This knuckle carries a soft finger and turns it. Datum: its pivot; x to the fingertip, z away from the hand's axis; mm.

- Pivot: M3 pin, fork 19.2 wide inside. Swing 43°.
- Drive link: M3 pin at (-7.5, 30.4), fork 19.2 wide inside.
- Finger: begins at x = 18.4. Two cheeks reach back to x = 12.1, 7.65 to 10.3 each side of centre, z = -2 to 31.5. Heels inside them reach x = 10.1, 4.5 to 8.2 from centre, z = 3.5 to 26.5.
- Two 3 x 22 spring pins hold the finger at (14.6, 9.4) and (14.6, 20.6).
- Circuit board 15 x 29.8, back at x = 18.9, from z = 1; support its corners.
- A flat cable, 4.5 wide, runs from the board past the pivot's inner side.
- Moment 2.7 N m steadily, 8.0 N m at stall.
- Yearly: 40.

Fitting the finger's root is most of the work. Printed PA12 allows the deep, narrow slots, and lying on its side it has its layers along the lever, which bends.

The body is 18.6 mm wide at both pins, 0.3 mm a side less than the forks. The seat widens to 23.4 mm, so 1.25 mm of wall closes round the cheeks and the 22 mm pins stay inside. All slots have 0.15 mm of play.

Between the heels stands a solid block 8.7 mm wide. It grips the middle of each pin, so the finger's pull does not rest on the thin outer walls alone. Behind the heels 1.15 mm of wall remains.

Four small pads carry the board's corners and keep the space under it free for the cable. A 5.4 mm wide way leads that cable round the pivot, close to the turning axis, where it bends least.

The model, in build123d:

```python
"""Finger holder."""

from build123d import *

SNUG = 0.15  # a side, where a printed face locates
PIVOT_BORE = 3.3
CHEEK_R = 5
LUG_W = 18.6
LEVER_PIN, LEVER_R = (-7.5, 30.4), 3.8
SEAT_BACK, ROOT, SEAT_W, SEAT_IN, SEAT_OUT, WEB_BACK = 11, 18.4, 23.4, -5.6, 34.2, 8.8
ROOT_PINS = [(14.6, 9.4), (14.6, 20.6)]
TENON_L, TENON_W, TENON_Z = 6.3, 20.6, (-2, 31.5)  # two cheeks
POCKET_X, POCKET_Z, LEDGE = (17.1, 21.3), -1.4, 1.2  # room of the readout board between them
HEEL_END, HEEL_W, HEEL_Z = 10.1, 16.4, (3.5, 26.5)  # each cheek's heel reaches into the holder's web, one diameter past the root pins
HEEL_GAP = 9
WAY_HUB, WAY_TOP, WAY_LIP = 3, 4, (5.5, -3.8)  # the flat cable's way past the pivot
TAIL_WAY_W = 5.4
READOUT_X = 18.9
READOUT_Z = 1
READOUT_W = 15
READOUT_L = 29.8


def block(x, y, z, mode=Mode.ADD):
    """A box between two values on each axis, in the part being built."""
    with Locations((sum(x) / 2, sum(y) / 2, sum(z) / 2)):
        Box(abs(x[1] - x[0]), abs(y[1] - y[0]), abs(z[1] - z[0]), mode=mode)


def facing(point, way):
    """The place at point whose Z looks along way."""
    return Location(Plane(point, z_dir=way))


POCKET_W = READOUT_W + 2 * SNUG
SPRING_PIN_D = 3

x, z = LEVER_PIN
with BuildPart() as holder:
    with BuildSketch(Plane.XZ) as side:
        Polygon((0, -CHEEK_R), (SEAT_BACK, SEAT_IN), (ROOT, SEAT_IN), (ROOT, SEAT_OUT), (x, SEAT_OUT), (x, z - LEVER_R),
                (WEB_BACK, z - LEVER_R - 3), (WEB_BACK, CHEEK_R), (0, CHEEK_R), align=None)
        web = side.vertices().filter_by_position(Axis.X, WEB_BACK - 0.1, WEB_BACK + 0.1).sort_by(Axis.Y)
        fillet(web[-1], 4.5)
        fillet(side.vertices().filter_by_position(Axis.X, WEB_BACK - 0.1, WEB_BACK + 0.1).sort_by(Axis.Y)[0], 2)
        Circle(CHEEK_R)
        with Locations(LEVER_PIN):
            Circle(LEVER_R)
    extrude(amount=LUG_W / 2, both=True)
    with BuildSketch(Plane.XY.offset(SEAT_IN)) as seat:
        with Locations((SEAT_BACK, 0)):
            Rectangle(ROOT - SEAT_BACK, SEAT_W, align=(Align.MIN, Align.CENTER))
        fillet(seat.vertices().group_by(Axis.X)[0], 1.5)
    extrude(amount=SEAT_OUT - SEAT_IN)
    # slots for the finger's cheeks and their heels, and a recess between them; its corners bear on the readout board
    for side in (-1, 1):
        block((ROOT - TENON_L - SNUG, ROOT), (side * (POCKET_W / 2 - SNUG), side * (TENON_W / 2 + SNUG)), (TENON_Z[0] - SNUG, TENON_Z[1] + SNUG), Mode.SUBTRACT)
        block((HEEL_END - SNUG, ROOT), (side * (HEEL_GAP / 2 - SNUG), side * (HEEL_W / 2 + SNUG)), (HEEL_Z[0] - SNUG, HEEL_Z[1] + SNUG), Mode.SUBTRACT)
    block((POCKET_X[0], ROOT), (-POCKET_W / 2, POCKET_W / 2), (TENON_Z[0] - SNUG, TENON_Z[1] + SNUG), Mode.SUBTRACT)
    with BuildSketch(Plane.YZ.offset(POCKET_X[0])):
        with Locations((0, READOUT_Z + READOUT_L / 2)):
            with GridLocations(READOUT_W - LEDGE, READOUT_L - LEDGE, 2, 2):
                Rectangle(LEDGE, LEDGE)
    extrude(amount=READOUT_X - POCKET_X[0])
    with Locations(*[facing((x, side * LUG_W / 2, z), (0, side, 0)) for x, z in ((0, 0), LEVER_PIN) for side in (-1, 1)]):
        CounterSinkHole(PIVOT_BORE / 2, PIVOT_BORE / 2 + 0.3, LUG_W / 2, 90)
    with Locations(*[facing((x, 0, z), (0, 1, 0)) for x, z in ROOT_PINS]):
        Cylinder(SPRING_PIN_D / 2, SEAT_W, mode=Mode.SUBTRACT)
    with BuildSketch(Plane.XZ):
        Polygon((ROOT, WAY_TOP), (WEB_BACK, WAY_TOP), (WAY_HUB, WAY_HUB), (WAY_HUB, WAY_HUB - WAY_TOP), (0, -WAY_TOP), (0, SEAT_IN),
                (WAY_LIP[0], SEAT_IN), WAY_LIP, (ROOT, POCKET_Z), align=None)
    extrude(amount=TAIL_WAY_W / 2, both=True, mode=Mode.SUBTRACT)

result = holder.part
```
